- Job: shut a magnet into the floor of a toy for good, so that no child can get it out.
- The magnet is a disc 10 mm across and 3 mm high. It lies at the bottom of a round ABS pocket 5 mm deep.
- Datum: the pocket's top edge, on its centre line. The ring is 12.7 mm across outside; its bore is 10.37 mm at the mouth and 10.3 mm at the magnet's top, 2 mm down.
- A 2 mm steel axle is fitted later. It crosses 2.5 mm off centre, with its underside 2.0 mm above the datum.
- The magnet must not rattle. If the joint ever breaks after a drop, the magnet must still stay in.
- Dry indoor use; 100,000 a year.

Two things must hold the magnet: the joint, and something that works without it. I mould the cover in ABS, the pocket's own material, so that it can be welded ultrasonically in one quick stroke.

A ridge 0.3 mm high runs round under the flange, at 11.5 mm diameter, over the middle of the ring's wall. It concentrates the energy and melts into the ring.

The spigot is 1.8 mm long and ends 0.2 mm above the magnet. One of 2 mm would just reach it, and a magnet 0.1 mm over size would then hold the flange off the ring and weaken the weld. Neither length keeps the magnet still: the bore narrows to 10.2 mm at the floor, which leaves 0.2 mm of play from side to side, besides the play up and down. So the magnet is pressed into a drop of epoxy on the pocket's floor, which hardens before the cover is welded. A drop of 5 mm³ makes a film of 0.06 mm at most, so even a magnet 0.1 mm over size stays clear of the spigot.

The flange is 1.6 mm thick, which leaves 0.4 mm under the axle. Because 1.8 mm is more than 0.4, a loose cover that lifts straight meets the axle before the spigot leaves its pocket. Nor can it tip out. If it tips about its edge beside the axle, the spigot's far edge is 11.4 mm from that edge and the axle's centre line only 3.85 mm. Raising the far edge by 1.8 mm, clear of the pocket, lifts the flange under the axle by just 0.6 mm. A flange 1.2 mm thick would leave 0.8 mm there and let the cover out. With 0.4 mm, the far edge can rise only 1.2 mm, less than the 1.8 mm it needs. Whether a cover left unwelded then stays in when the toy is dropped is to be tested.

The flange's top edge has a 0.4 mm bevel, because a round ear of the toy's gearbox lies close to it on the axle's side. A square edge would clear that ear by only 0.05 mm; the bevel leaves 0.3 mm. The flat on top is still 11.8 mm across, so the welding horn presses right over the ridge.

The spigot is 10.15 mm across, about 0.1 mm clear all round, with a lead-in at its end. It is hollow with a wall near 1.2 mm, so the moulding has no thick middle to sink.

The part in CadQuery (millimetres):

```python
"""Magnet cover."""

import math
import cadquery as cq

THIN_WALL = 1.2  # of the hollow spigot
DRAFT = 1
LEAD_IN = 0.3
FIT = 0.15  # taken off the pocket's diameter for the spigot
MAGNET_POCKET_D, MAGNET_RING_D = 10.3, 12.7
MAGNET_COVER_T, MAGNET_SPIGOT_H, WELD_RIDGE_H = 1.6, 1.8, 0.3
MAGNET_COVER_BEVEL = 0.4  # keeps the flange clear of the gearbox's ear


def tan(degrees):
    return math.tan(math.radians(degrees))


def make_magnet_cover():
    """Its spigot ends 0.2 above the glued magnet, and is too long to lift or tip out under the front axle"""
    ridge_r, spigot_d = (MAGNET_RING_D + MAGNET_POCKET_D) / 4, MAGNET_POCKET_D - FIT
    flange_r, spigot_r = (MAGNET_RING_D - 0.1) / 2, spigot_d / 2
    bore_r = spigot_r - THIN_WALL
    half_section = [
        (0, MAGNET_COVER_T),
        (0, 0),
        # hollow spigot
        (bore_r, 0),
        (bore_r + MAGNET_SPIGOT_H * tan(DRAFT), -MAGNET_SPIGOT_H),
        (spigot_r - LEAD_IN * tan(30), -MAGNET_SPIGOT_H),
        (spigot_r, LEAD_IN - MAGNET_SPIGOT_H),
        (spigot_r, 0),
        # energy director for the ultrasonic weld, drawn into the ring that it melts into
        (ridge_r - WELD_RIDGE_H, 0),
        (ridge_r, -WELD_RIDGE_H),
        (ridge_r + WELD_RIDGE_H, 0),
        # flange
        (flange_r + MAGNET_COVER_T * tan(3), 0),
        (flange_r, MAGNET_COVER_T),
    ]
    return (
        cq.Workplane("XZ")
        .polyline(half_section)
        .close()
        .revolve(360, (0, 0, 0), (0, 1, 0))
        .faces(">Z")
        .edges()
        .chamfer(MAGNET_COVER_BEVEL)
    )


result = make_magnet_cover()
```
